Two a year are needed of a hoop that holds and guards the half-round acrylic nose of a small underwater vehicle.

Measured from the level axis of the nose's curve:
- The nose has an outside radius of 70 mm. A rubber liner, 5 mm thick and 20 mm wide, lies between nose and hoop. Its ends stop 14 mm behind the axis.
- Above and below, the hoop's ends butt against 3 mm cross straps, 34 mm behind the axis. The straps' inner faces are 75 mm from the axis.
- A flat joint plate lies over each butt, on the outside. Two M4 screws hold it to the strap and two to the hoop. Those in the hoop are 10 mm apart across it and 24 mm behind the axis, driven from outside. The inside can't be reached.
- Load: with the vehicle stood on its bow, hull and contents weigh about 75 N, shared by two hoops.
- It is used in pool water and gets knocked against walls.

The joint plates must lie flat across both pieces, so the hoop has to match the straps: 3 mm thick, with its inside at 75 mm. That also leaves exactly the liner's 5 mm round the nose.

I cut a straight strip of 5052-H32 by laser, holes included, and roll it to a half circle with two straight 34 mm legs. The inside radius is 25 times the thickness, which this alloy takes easily. A hoop milled from plate would waste nearly all of its stock.

The strip is 22 mm wide. That covers the 20 mm liner, and leaves 3.3 mm of metal outside the 5.4 mm holes for M4 self-clinching nuts, two in each leg. Catalogues ask for a little more, so a trial pressing must show that the edge doesn't bulge. The nuts give the screws a thread on the side that no hand can reach.

The load is small: about 38 N a hoop, or 19 N in each leg.

The part in build123d (millimetres):

```python
"""Nose band."""

from build123d import *

CLINCH_HOLE = 5.4
SHEET = 3
FRAME_H = 150  # between the straps' inner faces
NOSE_Y = 400
STRAP_W = 56
FRONT_STRAP_Y = 338
BAND_W = 22
BAND_Y = FRONT_STRAP_Y + STRAP_W / 2
LINK_ACROSS = 10
LINK_ALONG = 20
SIDES = (-1, 1)


def hoop(radius, thickness, leg):
    """A half ring about the x axis, open toward -y, with two straight legs."""
    with BuildSketch(Plane.YZ) as sketch:
        for r, mode in ((radius + thickness, Mode.ADD), (radius, Mode.SUBTRACT)):
            with BuildLine():
                ThreePointArc((0, -r), (r, 0), (0, r))
                Polyline((0, r), (-leg, r), (-leg, -r), (0, -r))
            make_face(mode=mode)
    return sketch.sketch


with BuildPart() as band:
    extrude(hoop(FRAME_H / 2, SHEET, NOSE_Y - BAND_Y), amount=BAND_W / 2, both=True)
    with Locations(*[(s * LINK_ACROSS / 2, BAND_Y + LINK_ALONG / 2 - NOSE_Y) for s in SIDES]):
        Hole(CLINCH_HOLE / 2)

result = band.part
```
